Job: a hand screw that closes a slit iron clamp on a 58 mm tube. A power feeder's stand has three such clamps, so 900 are needed a year.

From the face that the screw's shoulder presses on:
- Under it lies a washer or thrust bearing with a hole of 12.1 mm or more, 1.5 to 5.75 mm thick.
- The near lug has a 13 mm hole. The far lug's M12 thread starts 26.5 mm down, or up to 6 mm deeper with the thick bearing.
- The casting beside the screw rises up to 20 mm above the shoulder's face, and comes within 12.5 mm of the screw's axis. On the lowest clamp the stand's foot, from 86 mm off the axis, rises 33.25 mm above that face, and the slid-out bar passes over it.
- A sliding bar, 11 mm across, 146 mm long and a push fit in the screw, turns it and needs room for fingers beneath it.
- Hand pull up to 150 N, about 120 mm from the axis. This draws up to 19.5 kN.
- Wood dust, bare hands.

The thread's relief decides the steel. At 9.4 mm across it has 69 mm², so 19.5 kN pulls it with 281 MPa, and 18 N m of twist adds 110 MPa of shear: together about 340 MPa. Plain carbon steel would be near its yield, so this is 42CrMo4, turned from bar and zinc plated.

The shank is 52 mm long with M12 on its last 28 mm. The relief lies in the near lug's clearance hole, so the far lug gets full thread in every clamp.

The handle is 22 mm across and 80 mm high. Its 11 mm cross hole is 64 mm up, which leaves 38.5 mm between the bar and the casting beside the screw, and 25 mm over the foot. A finger can be 20 mm thick, and a lower bar would crush it against the casting as it turns: a 55 mm handle with its hole at 39 mm would leave only 13.5 mm beside the screw, and under 1 mm over the foot. The hole is reamed for the bar's push fit, so the bar stays where it is slid. The shoulder's edge is only broken by 0.3 mm, to bear on nearly its whole face.

CAD program (FreeCAD, mm):

```python
"""Clamp screw."""

import FreeCAD as App
import Part
from FreeCAD import Vector

LEAD_IN = 0.5

HANDLE_D, HANDLE_LENGTH, BAR_AT = 22, 80, 64  # the bar passes 25 over the stand's foot, for fingers
BAR_D = 11
CLAMP_SHANK, CLAMP_THREAD = 52, 28


def handle_screw(d, relief, shank, thread, edge, shoulder):
    """The shoulder's edge is only broken, so that it bears on its whole face."""
    return [
        (d - 2 * edge, -shank),
        (d, edge - shank),
        (d, thread - shank - (d - relief) / 2),
        (relief, thread - shank),
        (relief, thread - shank + 4),
        (d, thread - shank + 4 + (d - relief) / 2),
        *shoulder,
        (HANDLE_D, HANDLE_LENGTH - edge),
        (HANDLE_D - 2 * edge, HANDLE_LENGTH),
    ]


CLAMP_SCREW = handle_screw(12, 9.4, CLAMP_SHANK, CLAMP_THREAD, 1.3, [(12, 0), (HANDLE_D - 0.6, 0), (HANDLE_D, 0.3)])


def spun(outline, at=Vector(0, 0, 0), way=Vector(0, 0, 1), out=Vector(1, 0, 0)):
    """A round lump from its outline (diameter, distance along way)."""
    corners = [(0, outline[0][1]), *outline, (0, outline[-1][1])]
    points = [at + out * (d / 2) + way * z for d, z in corners]
    half = Part.Face(Part.makePolygon(points + [points[0]]))
    return half.revolve(at, way, 360)


piece = spun(CLAMP_SCREW)

# The bar's hole goes right through; its lead-in cone starts 1 mm outside the handle
bar_hole = spun(
    [(BAR_D + 2 * LEAD_IN + 2, -1), (BAR_D, LEAD_IN), (BAR_D, HANDLE_D + 2)],
    at=Vector(HANDLE_D / 2, 0, BAR_AT),
    way=Vector(-1, 0, 0),
    out=Vector(0, 1, 0),
)

result = piece.cut(bar_hole)
Part.show(result)
```
